- Holds the pivot of a small thread wiper under a sewing machine's head.
- Datum: the point on the head's flat underside straight above the pivot, in the plane against which the pivot's sleeve is drawn. The pivot's axis runs left to right, 15 mm below the datum.
- The sleeve takes an M3 screw from the right.
- The head has one M4 thread, pointing down, 11 mm behind the datum and 6 mm to its left.
- Room: the needle bar's thread guide moves up and down 5.9 mm in front of the pivot's axis. The clamp passes 42 mm below the head. The needle bar's bush stands 5 mm out of the head's underside, and its back lies 4.5 mm in front of the pivot's axis. The solenoid's pin runs to and fro 8 mm below the head, with its end 0.15 mm to the right of the datum's plane. An M4 cap screw goes up into the underside 12 mm behind the pivot's axis, and the side of its cap passes 0.05 mm to the right of that plane.
- Load: 15 N to and fro from a solenoid, once a seam.
- Quantity: 200 a year.

The load is small, so this is a plain block: 12 x 22 mm, 28 mm high, sawn from 6061 flat bar, then drilled and tapped. No face needs milling.

One M4 screw passes up through its whole height into the head. The solenoid pulls about 7 mm beside that screw, so it tries to turn the block with roughly 0.1 N m. The 12 x 22 mm top face, clamped by the screw, holds that by friction.

The M3 thread for the pivot goes through the full width of 12 mm, 15 mm below the top, which gives a long thread in soft metal. Its axis lies 11 mm in front of the M4 hole, so the two don't meet.

The front face stands 4 mm in front of the pivot and leaves 1.9 mm to the moving thread guide. To the fixed bush it leaves only 0.5 mm, of which the play of the M4 hole can take 0.25 mm. On the right, the solenoid's pin and the cap screw pass closer than that play. So the block is held square and pushed to the left while its screw is tightened, which leaves 0.4 mm to the pin and 0.3 mm to the cap screw. The lower end stays 14 mm above the clamp, which leaves room for the screw's head. The block is anodised.

The model, in build123d:

```python
"""Wiper post. The origin lies on the head's underside, 6 mm to the left of the datum; X runs to the right, Y back, Z up."""

from build123d import *

RIGHT = (1, 0, 0)
BACK = (0, 1, 0)
UP = (0, 0, 1)
DOWN = (0, 0, -1)
CUT = Mode.SUBTRACT
CLEAR = {3: 3.4, 4: 4.5, 5: 5.5, 6: 6.6, 8: 9, 10: 11}
HEAD_BOTTOM = 85
WIPER_PIVOT = (11, 70)


def at(point, way=UP, x=None):
    """A place whose z axis points along way."""
    return Plane(origin=point, x_dir=x or (RIGHT if way[0] == 0 else BACK), z_dir=way).location


def block(x, y, z, mode=Mode.ADD):
    """A box between two values on each axis."""
    with Locations((min(x), min(y), min(z))):
        Box(abs(x[1] - x[0]), abs(y[1] - y[0]), abs(z[1] - z[0]), align=Align.MIN, mode=mode)


def both(half):
    return -half, half


def bore(d, depth, places):
    with Locations(*places):
        Cylinder(d / 2, depth, align=(Align.CENTER, Align.CENTER, Align.MAX), mode=CUT)


WIPER_POST_SCREW = at((0, 11, -28), DOWN)

with BuildPart() as post:
    block(both(6), (-4, 18), (-28, 0))
    bore(CLEAR[4], 28, [WIPER_POST_SCREW])
    bore(3, 12, [at((6, 0, WIPER_PIVOT[1] - HEAD_BOTTOM), RIGHT)])

result = post.part
```
